Up to three power devices sit side by side on one face of an aluminium heat sink, and this part must pass their heat, up to 8 W each, while insulating them at up to 425 V. Each device's back is 16 mm wide and 21 high; their M3 screws are 17.5 mm apart and pass through 6 mm below the devices' upper edges. Insulation has to stand out at least 2.5 mm round the group. The face is 70 mm long; it is free for 9 mm above the screws, where a fin begins, and for 19 below, where the circuit board lies. It may reach 100 °C. The product uses two, so 20,000 are needed a year.

I make one strip for all three devices rather than three separate pads: it is laid once, its own screws hold it, and no edge lies in the 1.5 mm between neighbours, where the path to the sink would be short.

Filled silicone sheet, 0.3 mm thick, insulates and follows the surfaces under the screws' pressure. With an assumed 1.5 W/mK over 16 x 21 mm it adds 0.6 K/W, so 8 W costs about 5 K.

The strip is 56 x 26 mm: the group's 51 x 21 plus 2.5 mm on every side. Its upper edge ends 8.5 mm above the screws, 0.5 mm under the fin, and its lower edge stays 1.5 mm off the board. Three 3.2 mm holes let the M3 screws through with little bare metal round them. A steel-rule die cuts the outline, with 1 mm corners, and the holes in one stroke.

The model, in OpenSCAD:

```openscad
// Thermal pad.

$fn = 96;

M3_CLEAR = 3.2;
SEAT_PITCH = 8.75;
SEAT_H = 19;
PAD_T = 0.3;
CREEPAGE = 2.5;
TO247 = [16, 5, 21];
TO247_FOOT = 4;
eps = 0.01;

function row(count, pitch) = [for (k = [0 : count - 1]) (k - (count - 1) / 2) * pitch];

devices = 3;

places = row(devices, 2 * SEAT_PITCH);

module holes() {
    for (x = places)
        translate([x, 0, -eps])
            cylinder(d = M3_CLEAR, h = PAD_T + 2 * eps);
}

module pad() {
    difference() {
        translate([0, TO247_FOOT + TO247[2] / 2 - SEAT_H, 0])
            linear_extrude(PAD_T)
                offset(r = 1) offset(delta = -1)
                    square([2 * places[devices - 1] + TO247[0] + 2 * CREEPAGE,
                            TO247[2] + 2 * CREEPAGE], center = true);
        holes();
    }
}

pad();
```
